This part joins the forearm's tube to the elbow casting. Measure from the seam's face, z = 0, with the tube toward +z.

On the elbow side there is a bore of 51.2 mm, and two radial slots for 4 mm dowels at radius 29.3, at 30 and 150°, each 4.06 wide and 3.5 deep. The casting is 96 mm across. A V-clamp 12.5 mm wide straddles the face. It needs a lip 71.6 mm across and 2.4 thick at its edge, a 15° back flank, a 65.6 mm neck and a shoulder at z = 6.5.

The tube begins at z = 23. It is 75 mm outside and bored to 70 mm for a depth of 26. A keyway 2.05 mm wide and 1.1 deep runs along its bore at 0° and must set the angle between the arm's joints. The tube will be glued.

A cable bundle about 4 mm thick passes through the middle. The joint takes up to 180 N m in bending. We build 4,000 arms a year.

Everything here is round about one axis, so I turn it from 6061-T6 hollow bar. At this volume a casting would still need nearly every surface machined.

A 51.16 mm pilot stands 5 mm proud and enters the elbow before the dowels meet their slots. The dowels are pressed into 3.98 mm holes, 7.5 mm deep. Behind the clamp's shoulder the outside stays at 96 mm to z = 9, then narrows to the tube's 75 mm with an 8 mm blend, so there is no sharp step where the bending passes.

The spigot is 69.84 mm across, which leaves 0.08 mm a side for glue, and 25 mm long. In bending the glue carries about 180,000 / (π × 34.9² × 25) = 1.9 MPa in shear. A 2 mm pin near the spigot's end runs in the keyway and sets the angle while the glue cures. The bore opens from 46.2 to 64.8 mm inside the spigot, which saves weight. The part is anodised, but its contact faces stay bare for earthing.

The part in CadQuery (millimetres):

```python
"""Forearm flare."""

import math
import cadquery as cq

LEAD_IN = 0.4
SLIP = 0.02  # off the radius of a spigot
DOWEL_GRIP = 0.02  # a pressed dowel's hole is reamed so much under size
BOND = 0.04  # half the glue line round the spigot
WIDE_BAND = 13


class ELBOW_SEAM:
    r = 48
    lip_r = 35.8
    neck_r = 32.8
    pilot_r = 25.6
    dowel_r = 29.3


LIP_T, FLANK = 2.4, 15  # V-flange: thickness at its tip, flank angle
DOWEL_D, DOWEL_L, DOWELS_AT = 4, 10, (30, 150)  # not opposite: a seam goes together one way only
PILOT, DOWEL_PROUD = 5, 3  # the pilot guides before the dowels meet
DOWEL_HOLE = DOWEL_L - DOWEL_PROUD + 0.5


class FORE_TUBE:
    r = 37.5
    bore_r = 34.5
    flare = 23
    cone = 10


FLARE_LAND, FLARE_BLEND, TUBE_LAP, TUBE_SEAT = 2.5, 8, 25, 0.5  # lap and bored seat


class TUBE_KEY:  # a pin in each spigot
    d = 2
    back = 5


def tan(degrees):
    return math.tan(math.radians(degrees))


def corners(profile):
    """A profile's corners are (r, z), (r, z, chamfer) or (r, z, "R", radius). Gives (point, middle of the arc that ends there)."""
    out = []
    for k, (r, z, *edge) in enumerate(profile):
        here = cq.Vector(r, z)
        if not edge:
            out.append((here, None))
            continue
        back, on = ((cq.Vector(*profile[(k + step) % len(profile)][:2]) - here).normalized() for step in (-1, 1))
        if edge[0] == "R":
            half = back.getAngle(on) / 2
            leg, middle = edge[1] / math.tan(half), here + (back + on).normalized() * (edge[1] * (1 / math.sin(half) - 1))
        else:
            leg, middle = edge[0], None
        out += [(here + back * leg, None), (here + on * leg, middle)]
    return out


def half_section(profile):
    (start, _), *points = corners(profile)
    sketch = cq.Workplane("XZ").moveTo(start.x, start.y)
    for end, middle in points:
        if middle is None:
            sketch = sketch.lineTo(end.x, end.y)
        else:
            sketch = sketch.threePointArc((middle.x, middle.y), (end.x, end.y))
    return sketch.close()


def v_flange(seam):
    """From the seam's face over the lip and neck to the shoulder."""
    root = LIP_T + (seam.lip_r - seam.neck_r) * tan(FLANK)
    return [(seam.lip_r, 0, LEAD_IN), (seam.lip_r, LIP_T), (seam.neck_r, root), (seam.neck_r, WIDE_BAND / 2)]


def lap_r(tube):
    return tube.bore_r + TUBE_SEAT - 2 * BOND


def flare_profile(seam, tube):
    """Flared end of a tube, from the seam's face (z = 0) to the spigot that is bonded into the tube."""
    pilot, land, end = seam.pilot_r - SLIP, WIDE_BAND / 2 + FLARE_LAND, tube.flare + TUBE_LAP
    bore = seam.pilot_r - 2.5
    inside = [(lap_r(tube) - 2.5, end, LEAD_IN), (lap_r(tube) - 2.5, land + 9), (bore, land + 2)]
    return [(bore, -PILOT, LEAD_IN), (pilot, -PILOT, LEAD_IN), (pilot, 0), *v_flange(seam), (seam.r, WIDE_BAND / 2, LEAD_IN), (seam.r, land, "R", 2),
            (tube.r, land + tube.cone, "R", FLARE_BLEND), (tube.r, tube.flare), (lap_r(tube), tube.flare), (lap_r(tube), end, 0.8), *inside]


seam = ELBOW_SEAM
tube = FORE_TUBE

end = half_section(flare_profile(seam, tube)).revolve(360, (0, 0, 0), (0, 1, 0))

# The half of a clamped seam that has the pilot keeps the dowels, pressed in.
seam_face = cq.Workplane(cq.Plane(origin=(0, 0, 0), xDir=(-1, 0, 0), normal=(0, 0, -1)))
end = (
    end.copyWorkplane(seam_face)
    .pushPoints([(seam.dowel_r * math.cos(math.radians(a)), seam.dowel_r * math.sin(math.radians(a))) for a in DOWELS_AT])
    .cskHole(DOWEL_D - DOWEL_GRIP, DOWEL_D + 2 * LEAD_IN, 90, depth=DOWEL_HOLE)
)

# Where the pin that clocks a bonded end leaves its spigot.
key_hole = (
    cq.Workplane("YZ", origin=(0, 0, tube.flare + TUBE_LAP - TUBE_KEY.back))
    .circle((TUBE_KEY.d - DOWEL_GRIP) / 2)
    .extrude(tube.r)
)

result = end.cut(key_hole)
```
